The front hood of a robot is locked by a turning latch whose cam hooks under a fixed catch on the deck. This is the catch.

- The deck has two M4 threads, 50 mm apart across the robot. Measure from the middle of their line, at deck level.
- The latch's spindle meets the cam's upper face 12 mm ahead and 63.6 mm up.
- When locked, the cam points forward and down from there, parallel to the hood at 52° to the deck. It is 30 mm long and 20 mm wide, and a ramp 2.2 mm high takes 5.2 mm off its upper face all round. The spindle's housing needs 10 mm all round.
- The hood shuts on a foam seal, and its squeeze has to be adjustable.
- It must withstand 300 N if someone tugs at the locked hood.
- The cam slides on it at every closing. 60 a year.

The cam's face is tilted, so the catch needs a tilted leaf that lies flat on it. I fold one 80 mm wide strip of 3.04 mm S235: a foot on the deck, an upright, and a leaf leaning back parallel to the hood.

The leaf starts 14 mm from the spindle's axis, clear of its housing, and its bend is at 38 mm. The cam ends at 30 mm and its upper face, inside the ramp, at 24.8 mm, so it bears on flat metal over 10.8 mm of its length.

A 300 N tug, square to the hood at the leaf's tip, bends the upright's root with 15.6 Nm. Over 80 × 3.04 mm that is 127 MPa, a little over half the yield strength.

The foot has two slots, 9 × 4.5 mm, running fore and aft. Because the leaf slopes, sliding the catch changes how far the hood is drawn down, and that sets the squeeze.

Paint would soon wear off under the cam, so the part is tumbled and zinc plated.

The part in build123d (millimetres):

```python
"""Latch keeper. The robot's front is -y. The middle of the line of the deck's threads, at deck level, is at (0, -68, 223)."""

from math import atan2, cos, radians, sin, tan
from build123d import *

BRACKET = 3.04
CLEAR = {3: 3.4, 4: 4.5, 5: 5.5, 6: 6.6, 8: 9, 12: 13.5}  # ISO 273 medium
DECK_TOP = 223
HOOD_SLOPE = 52
TIP_Y = -144
NOSE_TOP = 276
HOOD_GAP = 3.5
HOOD_BOTTOM = NOSE_TOP + HOOD_GAP
LATCH_UP = 45
LATCH_DEPTH = 46
CAM_L = 30
KEEPER_W, KEEPER_PITCH, KEEPER_SCREW_Y = 80, 50, -68
SIDES = (1, -1)
X = Vector(1, 0, 0)
Y = Vector(0, 1, 0)


def fold(t, inward, first, *leaves):
    """One sheet, t thick, folded with an inside radius of t. Faces are outlines on its outer side, drawn to sharp corners.
    A leaf is (number of the face that it hangs on, outline), and its outline begins with the two ends of its bend."""
    outlines = [[Vector(p) for p in points] for points in (first, *(points for _, points in leaves))]
    faces = [Face(Wire.make_polygon(points)) for points in outlines]
    normals = [faces[0].normal_at() * (1 if faces[0].normal_at().dot(inward) > 0 else -1)]
    plates, bends = [Solid.extrude(faces[0], normals[0] * t)], []

    def strip(a, u, out, start, end, depth):
        corners = [a + u * s + out * d - u.cross(out) * 2 * t for s, d in ((start, -depth), (end, -depth), (end, 2), (start, 2))]
        return Solid.extrude(Face(Wire.make_polygon(corners)), u.cross(out) * 4 * t)

    for k, (parent, _) in enumerate(leaves, 1):
        a, b, c = outlines[k][:3]
        u, n, length = (b - a).normalized(), normals[parent], (b - a).length
        out = u.cross(n) * (-1 if faces[parent].is_inside((a + b) / 2 + u.cross(n) * 2, 0.01) else 1)
        on = (c - a - u * (c - a).dot(u)).normalized()
        turn = atan2(on.dot(n), on.dot(out))
        back = (2 * t if turn > 0 else t) * tan(abs(turn) / 2)
        normals.append(n * cos(turn) - out * sin(turn))
        plates.append(Solid.extrude(faces[k], normals[k] * t) - strip(a, u, -on, -50, length + 50, back))
        ends = []
        for end, way in ((0, -1), (length, 1)):
            relief = faces[parent].is_inside(a + u * (end + way * 14) - out * 2, 0.01)
            ends.append(end + way * (2 * t if relief else 14 + 2 * back))
            if relief:
                plates[parent] -= strip(a, u, out, *sorted((end, ends[-1])), back + t)
        plates[parent] -= strip(a, u, out, *ends, back)
        bends.append((parent, k, a, u, out, on, turn, back))
    for parent, k, a, u, out, on, turn, back in bends:
        root, n = a - out * back, normals[parent]
        spans = [[(v - p).dot(u) for v in map(Vector, plates[i].vertices()) if (v - p).cross(u).length < 1e-4] for i, p in ((parent, root), (k, a + on * back))]
        start, end = max(map(min, spans)), min(map(max, spans))
        section = Face(Wire.make_polygon([root + u * start, root + u * end, root + u * end + n * t, root + u * start + n * t]))
        axis = Axis(root + n * (2 * t if turn > 0 else -t), out.cross(n) * (1 if turn > 0 else -1))
        plates.append(Solid.revolve(section, abs(turn) / radians(1), axis))
    return plates[0].fuse(*plates[1:]).clean()


def lip(a, b, way, length, inset=(0, 0), mitre=(0, 0)):
    """Outline of a flange on the edge from a to b."""
    a, b = Vector(a), Vector(b)
    u = (b - a).normalized()
    way = (way - u * way.dot(u)).normalized() * length
    a, b = a + u * inset[0], b - u * inset[1]
    return [a, b, b + way - u * mitre[1], a + way + u * mitre[0]]


HOOD = Plane((0, TIP_Y, HOOD_BOTTOM), x_dir=X, z_dir=(0, -sin(radians(HOOD_SLOPE)), cos(radians(HOOD_SLOPE))))
LATCH = HOOD.location * Pos(0, LATCH_UP)

tip, knee = ((LATCH * Pos(0, -down, BRACKET - LATCH_DEPTH)).position for down in (14, CAM_L + 8))
heel, w = Vector(0, knee.Y, DECK_TOP), X * KEEPER_W / 2
with BuildPart() as p:
    add(fold(BRACKET, Y, [knee + w, knee - w, heel - w, heel + w], (0, [knee + w, knee - w, tip - w, tip + w]),
             (0, lip(heel + w, heel - w, Y, KEEPER_SCREW_Y + 12 - heel.Y))))
    with BuildSketch(Plane.XY.offset(DECK_TOP)):
        with Locations([(s * KEEPER_PITCH / 2, KEEPER_SCREW_Y) for s in SIDES]):
            SlotOverall(9, CLEAR[4], rotation=90)  # to set the squeeze of the seal
    extrude(amount=BRACKET, mode=Mode.SUBTRACT)

result = p.part
```
